The middle section of a closed, fanless servo motor. It holds the wound stator, carries its heat out and joins two end shields. Datum: the front joint face, on the motor's axis; angles are seen from the rear, anticlockwise from the right.

- Shields: 142 mm square, corners R22, joint faces 184 mm apart. Each has a 134 H7 recess, 6.5 mm deep, and a 3.3 mm hole for a 3 x 12 spring pin at x 21, y -67.5 mm.
- An O-ring 131 x 1.5 mm seals each joint.
- Stator stack: steel, 125 mm across, from 12 to 172 mm; it enters from the rear. A nose 6 mm wide reaches 63.9 mm from the axis at 195 degrees. Coil heads are 118 mm across. Four steel cleats hold the sheets; their ends stand 0.8 mm out of the stack's faces and reach 123.5 mm across.
- Four 5 mm rods pass on a 165 mm circle at 45 degrees to the sides, and must find threads 92 mm behind the rear face.
- 70 N m on the stack, up to 110 °C; coolant splash.
- 5,000 a year.

The section is the same from end to end, and the volume pays for a die, so I saw it from its own 6063-T6 extrusion, then bore and turn it.

The stack must grip while hot. A 124.78 mm bore gives 0.22 mm of interference; aluminium outgrows steel by about 0.13 mm up to 110 °C, so 0.09 mm remains. Cold, the tube sees about 70,000 x 0.22 / 125 = 123 MPa. A shoulder of 123.8 mm stops the stack and still passes the coil heads; it clears the cleats by 0.15 mm all round, so it can't be made deeper.

The corners are hollow, between a 3 mm skin and a round tube at least 5.4 mm thick. In each, a 6.5 mm channel guides the rod to its thread. It is slit by 3.8 mm, so the die needs no thin, free-standing core for it. A groove 6.4 mm wide takes the stack's nose.

Each end has a spigot of 133.94 mm, 6 mm long, with a groove that squeezes the O-ring to 1.2 mm, and a 3 mm pin hole in the solid part of the wall.

The part in build123d (millimetres):

```python
"""Housing."""

import math
from build123d import *

FRAME = 142
FRAME_R = 22
LEAD_IN = 0.5
DIAGONALS = (45, 135, 225, 315)
BOLT_R = 165 / 2
ROD_GUIDE = (6.5, 3.8, 2.2)  # extruded in each corner of the housing: bore, slit, wall
HOUSING_AT = 62
HOUSING_L = 184
SKIN = 3
LINER_R = 67.8  # the round tube inside the skin
VOID_FROM = 27
REGISTER_D = 134  # H7
REGISTER_PLAY = 0.06  # the shrunk-in stack swells the spigots by half of it
REGISTER_L = 6
ORING_GROOVE = (131.6, 2.2, 2)  # root diameter, width, distance from the spigot's end
SHRINK = 0.22  # of the stack in the housing: 0.09 is left at 110 C, which holds 1500 N m, and it lets go at 174 C
NOSE = (6, 63.9, 195)  # on each lamination, it sets the stack's angle in the housing; its groove lies in the housing's thick wall: width, tip from the axis, angle
NOSE_PLAY = 0.4  # in the housing's extruded groove
DOWEL = (3, 12, 7, 3.3)  # diameter, length, depth in the housing, hole in the shields
DOWEL_PLACE = (21, -67.5)
SHOULDER_D = 123.8
STACK_AT = 74
STATOR_D = 125
DRILL_POINT = 140


def slope(angle):
    return math.tan(math.radians(angle))


def section(*points):
    """Half section through the axis, from (radius, z) or (radius, z, fillet)."""
    with BuildSketch() as half:
        Polygon(*[p[:2] for p in points], align=None)
        for radius, z, blend in (p for p in points if len(p) == 3):
            fillet(half.vertices().sort_by_distance((radius, z, 0))[0], blend)
    return Plane.XZ * half.sketch


def plain_hole(d, depth):
    """A blind hole that enters at z = 0 and runs to -z, with the drill's point under its depth."""
    with BuildPart() as hole:
        revolve(section((0, 0), (d / 2, 0), (d / 2, -depth), (0, -depth - d / 2 / slope(DRILL_POINT / 2))), Axis.Z)
    return hole.part


def spigot(face, way, play=REGISTER_PLAY):
    """Outline of a spigot, from its end back to the face that it stands on."""
    r, end = (REGISTER_D - play) / 2, face + way * REGISTER_L
    return [(r - LEAD_IN, end), (r, end - way * LEAD_IN), (r, face)]


def oring_station(face, way):
    return face + way * (REGISTER_L - ORING_GROOVE[2] - ORING_GROOVE[1] / 2)


def oring_groove(face, way):
    root, half, z = ORING_GROOVE[0] / 2, ORING_GROOVE[1] / 2, oring_station(face, way)
    return section((root, z - half), (root + 2, z - half), (root + 2, z + half), (root, z + half))


def corner_void(half, ring, start, column=0, z=0, tip=1.5):
    """The room in one corner between the square skin and the round tube, less a screw column."""
    with BuildSketch(Plane.XY.offset(z)) as void:
        RectangleRounded(2 * half, 2 * half, FRAME_R - SKIN)
        with Locations((start, start)):
            Rectangle(FRAME, FRAME, align=(Align.MIN, Align.MIN), mode=Mode.INTERSECT)
        Circle(ring, mode=Mode.SUBTRACT)
        fillet([v for v in void.vertices() if min(v.X, v.Y) < start + 0.01], tip)
        if column:
            with PolarLocations(BOLT_R + 10, 1, DIAGONALS[0]):
                RectangleRounded(20 + 2 * column, 2 * column, column - 1.5, mode=Mode.SUBTRACT)
            fillet(void.vertices().sort_by(Axis((0, 0, 0), (1, 1, 0)))[-2:], 1.5)
    return void.sketch


def housing_profile():
    """The extruded section; a slit channel in each corner guides a tie rod to its thread."""
    guide, slit, wall = ROD_GUIDE
    with BuildSketch() as profile:
        RectangleRounded(FRAME, FRAME, FRAME_R)
        Circle(SHOULDER_D / 2 - 0.5, mode=Mode.SUBTRACT)
        with PolarLocations(NOSE[1] + NOSE_PLAY - 3, 1, NOSE[2]):
            RectangleRounded(6, NOSE[0] + NOSE_PLAY, 0.4, mode=Mode.SUBTRACT)
        with PolarLocations(0, 4):
            add(corner_void(FRAME / 2 - SKIN, LINER_R, VOID_FROM, guide / 2 + wall), mode=Mode.SUBTRACT)
        with PolarLocations(BOLT_R, 4, DIAGONALS[0]):
            Circle(guide / 2, mode=Mode.SUBTRACT)
            Rectangle(guide, slit, align=(Align.MAX, Align.CENTER), mode=Mode.SUBTRACT)
    return profile.sketch


STACK_SEAT = (STATOR_D - SHRINK) / 2
HOUSING_BORE = [(STACK_SEAT + LEAD_IN, HOUSING_L + REGISTER_L), (STACK_SEAT, HOUSING_L + REGISTER_L - 2), (STACK_SEAT, STACK_AT - HOUSING_AT),
                (SHOULDER_D / 2, STACK_AT - HOUSING_AT), (SHOULDER_D / 2, -REGISTER_L)]

with BuildPart() as housing:
    with BuildSketch(Plane.XY.offset(-REGISTER_L)):
        add(housing_profile())
    extrude(amount=HOUSING_L + 2 * REGISTER_L)
    for face, way in ((0, -1), (HOUSING_L, 1)):
        revolve(section(*spigot(face, way), (FRAME, face), (FRAME, face + way * REGISTER_L)), Axis.Z, mode=Mode.SUBTRACT)
        revolve(oring_groove(face, way), Axis.Z, mode=Mode.SUBTRACT)
    revolve(section((0, HOUSING_L + REGISTER_L), *HOUSING_BORE, (0, -REGISTER_L)), Axis.Z, mode=Mode.SUBTRACT)
    with Locations(Pos(*DOWEL_PLACE) * Rot(180, 0, 0), Pos(*DOWEL_PLACE, HOUSING_L)):
        add(plain_hole(DOWEL[0], DOWEL[2]), mode=Mode.SUBTRACT)

result = housing.part
```
